A lamp or camera barrel on an outdoor robot has a side hole through which a socket spanner reaches a lock nut, and this plug closes it against rain and jets (IP55), flush with the skin and removable by fingers from inside the barrel. Along the hole's axis, measured from the barrel's optical axis, the bore is 40 mm across, flares to 42 mm over its last millimetre, and opens at 60 mm into a 45.3 mm counterbore. The skin outside is round, of 67 mm radius at the hole, growing to 71 mm at 52 mm ahead and shrinking to 63 mm at 80 mm behind. The bore ends inside the barrel at 41 mm, and two notches, 8.6 mm wide, cut that end back to 43 mm at top and bottom; we use 100 plugs a year.

Flush means that the outer face must copy a skin curved both ways, and the plug must always go in the same way round. Sintered PA12 gives that face, the groove and the snap arms in one piece without a mould, and is painted to match.

The 45 mm head rests on the counterbore's floor. It is 7 mm thick in the middle and about 3 mm where the skin curves away. Behind it a 39.7 mm spigot carries a 36 × 2 mm O-ring in a groove 2.7 mm wide. Between root and bore there is 1.55 mm for the 2 mm cord, a squeeze of 22%, and the groove lies below the flare, on the plain bore.

Two arms, 8 mm wide and 1.5 mm thick, end in barbs that snap into the notches and so also set the angle, but for a half turn, which the fitter must check against the skin. Going in, each barb bends 0.55 mm over some 11.5 mm, about 1.3% strain at the inner corners of the arm, which is curved across. Pinched from inside, they let go.

The barbs catch at 42.5 mm, 0.5 mm clear of the notches' edges. Plug and barrel may each stray by some 0.2 mm in sintering, so with a clearance of only 0.1 mm some plugs would stop up to 0.3 mm short and not snap home. The play is 0.5 mm, and up to 0.9 mm when both parts stray: only the O-ring's friction holds the head flush, and a plug that slides out stands proud by as much. It still seals, as the middle of the cord then lies at 58.1 mm at most, on the plain bore below the flare, which starts at 59 mm.

The part in CadQuery (millimetres):

```python
"""Barrel bung."""

import cadquery as cq

BARREL_FRONT = 118
BARREL_BACK = -150
BARREL_ROWS = [(82, BARREL_FRONT), (79, 92), (71, 52), (67, 0), (63, -80), (56, BARREL_BACK)]  # radius, place
BUNG_D, BUNG_HEAD_D, BUNG_SEAT, BUNG_CATCH, BUNG_ARM_W, BUNG_PLAY = 40, 45, 60, 43, 8, 0.3  # the socket spanner's way to the lock nut
BUNG_GROOVE = (55.5, 58.2, 36.9)  # from, to, root, for an O-ring 36 x 2


def pod(rows):
    """A smooth body of revolution through rows of radius and place."""
    return (
        cq.Workplane("YZ")
        .spline(rows)
        .lineTo(0, rows[-1][1])
        .lineTo(0, rows[0][1])
        .close()
        .revolve(360, (0, 0), (0, 1))
    )


def make_barrel_bung():
    """X runs out along the hole from the barrel's optical axis, Y up and Z ahead. The head lies flush with the barrel's skin. Two barbed arms snap into notches, which clock it but for a half turn; they are pinched from inside the barrel."""
    catch = BUNG_CATCH - 0.5  # the barbs clear the notches' edges even when plug and barrel both stray by 0.2
    spigot, neck, tip = (BUNG_D - BUNG_PLAY) / 2, BUNG_GROOVE[0] - 1.5, catch - 3.4
    stem = (
        cq.Workplane("XY")
        .polyline([
            (tip, spigot - 1.5), (tip, spigot - 0.3), (catch - 0.7, spigot + 0.7), (catch, spigot + 0.7), (catch, spigot),
            (BUNG_GROOVE[0], spigot), (BUNG_GROOVE[0], BUNG_GROOVE[2] / 2), (BUNG_GROOVE[1], BUNG_GROOVE[2] / 2), (BUNG_GROOVE[1], spigot),
            (BUNG_SEAT, spigot), (BUNG_SEAT, spigot - 4), (neck, spigot - 4), (neck, spigot - 1.5),
        ])
        .close()
        .revolve(360, (0, 0), (1, 0))
    )
    for s in (-1, 1):
        stem = stem.cut(
            cq.Workplane("XY")
            .box(neck - tip, 2 * BUNG_D, BUNG_D, centered=(False, True, True))
            .translate((tip, 0, s * (BUNG_D + BUNG_ARM_W) / 2))
        )
    head = cq.Workplane("YZ").workplane(offset=BUNG_SEAT).circle(BUNG_HEAD_D / 2).extrude(80 - BUNG_SEAT)
    return pod(BARREL_ROWS).intersect(head).union(stem)


result = make_barrel_bung()
```
